Please design the tyre for a magnetic crawler that climbs steel walls while it blasts them. It sits on an aluminium rim of 196 mm diameter, 45 mm wide and plain, with no flanges. The axle stands 110 mm above the steel, unloaded.

A magnet beside the tyre and the robot's weight press it on with 1.9 kN, and with 3.8 kN for a moment if its twin lifts. It then also carries the pair's full 230 N m. Under the steady load it should sink about 2 mm: the magnet has under 11 mm of air below it, and loses pull if that grows.

The steel is dusty with spent grit, may carry paint, and reaches 50 °C. Speed is 20 m/min, forwards and backwards. Grip matters more than long wear. We need 400 a year.

Grip on dusty steel and a small, steady sink decide this tyre. I mould natural rubber of about 80 Shore A straight onto the primed rim. The steel drags the tyre only where the two touch, and at 2 mm of sink that is 2 × √(110² − 108²) = 42 mm long. 230 N m is 2,090 N at the tread, so it shears the bond there by about 2,090 / (42 × 45) = 1.1 MPa. A sound bond of rubber to primed metal holds several times that, so no flange or bead is needed.

The band is 12 mm thick, from the rim to 220 mm. Thirty-six chevron grooves give the dust somewhere to go. Their floors are flat, so they are 3.5 mm deep halfway along each arm and about 3 mm at its ends, and leave at least 8.5 mm of solid rubber below. Each chevron sweeps 18 mm, nearly one groove pitch (π × 220 / 36 = 19.2 mm). So part of a land is always on the steel, and the tyre rolls without thumping.

The grooves narrow from about 9 mm at the surface to 3.5 mm at the floor. That lets grit fall out and the tread segments of the mould draw off. The outer edges have 1 mm chamfers. The 2 mm sink has to be measured on first samples.

CAD program (FreeCAD, mm):

```python
"""Tyre."""

import FreeCAD as App
import Part
from FreeCAD import Vector

wheel_d = 220
wheel_w = 45
rim_d = 196
chevrons, chevron_depth, chevron_sweep, chevron_top, chevron_floor = 36, 3.5, 19, 9, 3.5


def chevron(radius, width):
    half = wheel_w / 2 + 1
    edge = [(-chevron_sweep / 2, -half), (chevron_sweep / 2, 0), (-chevron_sweep / 2, half)]
    points = [Vector(radius, u + width / 2, v) for u, v in edge]
    points += [Vector(radius, u - width / 2, v) for u, v in edge[::-1]]
    return Part.makePolygon(points + points[:1])


groove = Part.makeLoft(
    [chevron(wheel_d / 2 - chevron_depth, chevron_floor), chevron(wheel_d / 2 + 0.2, chevron_top)],
    True,  # solid
    True,  # ruled
)

base = Vector(0, 0, -wheel_w / 2)
tyre = Part.makeCylinder(wheel_d / 2, wheel_w, base)
tyre = tyre.makeChamfer(1, [e for e in tyre.Edges if isinstance(e.Curve, Part.Circle)])
tyre = tyre.cut(Part.makeCylinder(rim_d / 2, wheel_w, base))
tyre = tyre.cut([groove.rotated(Vector(0, 0, 0), Vector(0, 0, 1), i * 360 / chevrons) for i in range(chevrons)])

result = tyre
Part.show(result)
```
